This conductor takes 250 A at -48 V from a backplane to nine plug-in breakers. Datum: middle of the shelf's lower front edge; x right, y back, z up, mm.

- Breaker clips: made for a 3 mm blade, mid-plane z 125.1, front edge y 78, gripping back to y 87.5. They are 12 wide, at x -73.5 to 2.5 by 19 and x 40.5 to 124.5 by 28.
- Backplane terminals: three faces at y 264, x -71.5, 23.5, 118.5, z 140.6, about 83 A each. M6 bolts come from behind, and nobody can hold a nut.
- Contactor pole: M8, top z 123.6, at (70,195). Up to 250 A passes it.
- Insulators: M5, top z 123.6, at (-70,128) and (70,128).
- The battery's bar starts at x 145.5; no clip may touch both. An earthed bar lies below, top at z 111.6.
- Breakers push with 50 N.
- Quantity: 1,500 a year.

The clips fix the thickness at 3 mm, so width carries the current. The blade and the stem behind it are 35 wide: 105 mm2, or 2.4 A/mm2. The tightest place is the contactor's 9 mm hole, where (35 - 9) x 3 = 78 mm2 carry 3.2 A/mm2. A 30 mm stem would reach 4 A/mm2 there.

At the rear a spine 25 wide gathers the three taps. Its busiest stretch carries two, 167 A through 75 mm2. Three tabs are folded up against the terminals, with an inside radius of 3. Their 8.7 mm holes take clinched M6 nuts, so the bolts need only one tool.

The blade ends at x 131.5. The 14 mm gap to the battery's bar is wider than a clip. At the left a tongue runs back to the insulator. The 6.6 mm holes on M5 let the bar settle against the backplane first.

It is copper, laser-cut, bent and tinned.

CAD program (CadQuery, mm):

```python
"""Load busbar."""

import math

import cadquery as cq

SHEET = 1.2
M8_CLEAR = 9
CLINCH = {4: (5.4, 7.9, 2), 5: (6.4, 8.7, 2), 6: (8.7, 11, 4)}  # shank, body, height
BAY_PITCH = 95
BAY_H = 42.5
BAY_X = [BAY_PITCH * (k - 1.5) for k in range(4)]
ROW_Z = [SHEET, SHEET + BAY_H + SHEET]
DECK_Z = ROW_Z[1] + BAY_H + SHEET  # top of the upper deck
WALL_Y = 256  # rear wall of the bays
SOCKET_EAR_T = 4
STANDOFF_L = 10
BOARD_Y = WALL_Y + STANDOFF_L + SOCKET_EAR_T
FINGER_X = (-54, 6)
BUSH_H = 6
NARROW, WIDE = 19, 28
NARROW_X = [-73.5 + NARROW * k for k in range(5)]
WIDE_X = [40.5 + WIDE * k for k in range(6)]  # the last two are the battery's
CLIP_W = 12
BAR_W, BAR_T, BLADE_Y = 35, 3, 78
POST_HOLE = 6.6
HIGH_POST = 35
LIVE_Z = DECK_Z + HIGH_POST
LIVE_X = 70
TAP_Y, TAP_W, TAP_LEG, TAP_BOLT = BOARD_Y - BUSH_H, 25, 26, 17  # three tabs on each bar, one for two rectifiers
LIVE_TAPS = [(x + sum(FINGER_X) / 2, LIVE_Z + TAP_BOLT) for x in BAY_X[1:]]
BLADE_X = (NARROW_X[0] - NARROW / 2, WIDE_X[-1] + WIDE / 2)
SPLIT_X, SPLIT = WIDE_X[4] - WIDE / 2, CLIP_W + 2  # load bar to the left, battery bar to the right; no clip spans the gap
POST_X, POST_Y, LUG = (-70, 157, 182), (104, 128), 12
CONTACTOR_X = 95
CONTACTOR_Y = 195
CONTACTOR_POLES = 50
LIVE_POSTS = [(POST_X[0], POST_Y[1]), (LIVE_X, POST_Y[1])]
POLES = [(CONTACTOR_X + s * CONTACTOR_POLES / 2, CONTACTOR_Y) for s in (-1, 1)]


def about(middle, size):
    return middle - size / 2, middle + size / 2


def tab(x):
    """A square bend and its leg, folded up from the back of the spine."""
    t, s = BAR_T, math.sqrt(0.5)
    return (
        cq.Workplane("YZ", origin=(x - TAP_W / 2, TAP_Y, LIVE_Z))
        .moveTo(-2 * t, 0)
        .threePointArc((-2 * t + 2 * t * s, 2 * t - 2 * t * s), (0, 2 * t))
        .lineTo(0, TAP_LEG)
        .lineTo(-t, TAP_LEG)
        .lineTo(-t, 2 * t)
        .threePointArc((-2 * t + t * s, 2 * t - t * s), (-2 * t, t))
        .close()
        .extrude(TAP_W)
    )


# A stem from the blade back to a spine, whose three tabs are folded to the backplane's terminals.
root = TAP_Y - 2 * BAR_T
left, right = BLADE_X[0], SPLIT_X - SPLIT / 2
lug_x, lug_y = POST_X[0] + LUG, POST_Y[1] + LUG
stem = about(LIVE_X, BAR_W)
spine = (LIVE_TAPS[0][0] - TAP_W / 2, LIVE_TAPS[-1][0] + TAP_W / 2)

bar = (
    cq.Workplane("XY", origin=(0, 0, LIVE_Z))
    .polyline([
        (left, BLADE_Y),
        (right, BLADE_Y),
        (right, BLADE_Y + BAR_W),
        (stem[1], BLADE_Y + BAR_W),
        (stem[1], root - TAP_W),
        (spine[1], root - TAP_W),
        (spine[1], root),
        (spine[0], root),
        (spine[0], root - TAP_W),
        (stem[0], root - TAP_W),
        (stem[0], BLADE_Y + BAR_W),
        (lug_x, BLADE_Y + BAR_W),
        (lug_x, lug_y),
        (left, lug_y),
    ])
    .close()
    .extrude(BAR_T)
    .edges("|Z")
    .filter(lambda e: e.Center().y < root - 1)
    .fillet(BAR_T)
)

for x, _ in LIVE_TAPS:
    bar = bar.union(tab(x))

tap_holes = (
    cq.Workplane("XZ", origin=(0, TAP_Y, 0))
    .pushPoints(LIVE_TAPS)
    .circle(CLINCH[6][0] / 2)
    .extrude(BAR_T)
)
post_holes = (
    cq.Workplane("XY", origin=(0, 0, LIVE_Z))
    .pushPoints(LIVE_POSTS)
    .circle(POST_HOLE / 2)
    .extrude(BAR_T)
)
pole_hole = (
    cq.Workplane("XY", origin=(0, 0, LIVE_Z))
    .pushPoints(POLES[:1])
    .circle(M8_CLEAR / 2)
    .extrude(BAR_T)
)

result = bar.cut(tap_holes).cut(post_holes).cut(pole_hole)
```
